A rod brake's working parts lie in a pocket that is open at the top of an aluminium block. The pocket needs closing against dust and dropped screws, and a fitter must be able to open it to free the brake by hand.

Lengths run from the front edge of the block's flat top, widths from its centreline.

- Flat top: 46 mm wide and 58 mm long; the last 6 mm belong to a separate steel plate and must stay uncovered.
- Opening: 26.6 mm wide, from 15 to 36 mm, with a 4 mm wide tool groove starting at 13 mm.
- Tapped M2.5 holes: at 3 and 49 mm, 19.5 mm to each side.
- No pressure acts on it; the block has its own breather, a groove in the flat top from the opening out to one side, 3 mm wide (from 31.5 to 34.5 mm) and 0.8 mm deep.
- Indoors, -10 to 60 °C. 1000 a year.

With no pressure to hold, a flat sheet is enough. I use 1 mm 5052 aluminium, laser-cut and anodised; 1000 a year does not call for a blanking tool.

The cover is 46 x 52 mm, so it fills the block's flat top and stops at the steel plate. It overlaps the opening by 9.7 mm on each side, 13 mm ahead of the tool groove and 16 mm behind the pocket, which seals well enough against dust without a gasket. Only the breather stays open, on one side: under the cover it is a channel 0.8 mm high and 9.7 mm long, too low for a dropped screw.

Four 2.9 mm holes match the tapped ones and leave some play for the M2.5 screws. Their centres are 3 mm from the front and rear edges, so 1.55 mm of sheet remains outside each hole. The corners are rounded to 1 mm for the fitter's fingers.

CAD program (CadQuery, mm):

```python
"""Dust cover 40.

The origin is the middle of its underside: X runs across the width, Y along the length with the front edge at Y = 26, and Z up.
"""

import cadquery as cq

CLEARANCE = {2.5: 2.9, 4: 4.5, 5: 5.5}
STEP_L = 16
BLOCK_CHAMFER = 2
LID_T = 1
LID_R = 1
LID_SCREW = 2.5
LID_INSET = 3

width, brake_l, flange_t, lid_pitch = 50, 74, 6, 39
flange_at = brake_l - flange_t
lid_l, lid_w = flange_at - STEP_L, width - 2 * BLOCK_CHAMFER

dust_cover = (
    cq.Workplane("XY")
    .rect(lid_w, lid_l)
    .extrude(LID_T)
    .edges("|Z")
    .fillet(LID_R)
    .faces(">Z")
    .workplane(origin=(0, 0, LID_T))
    .rarray(lid_pitch, lid_l - 2 * LID_INSET, 2, 2)
    .hole(CLEARANCE[LID_SCREW])
)

result = dust_cover
```
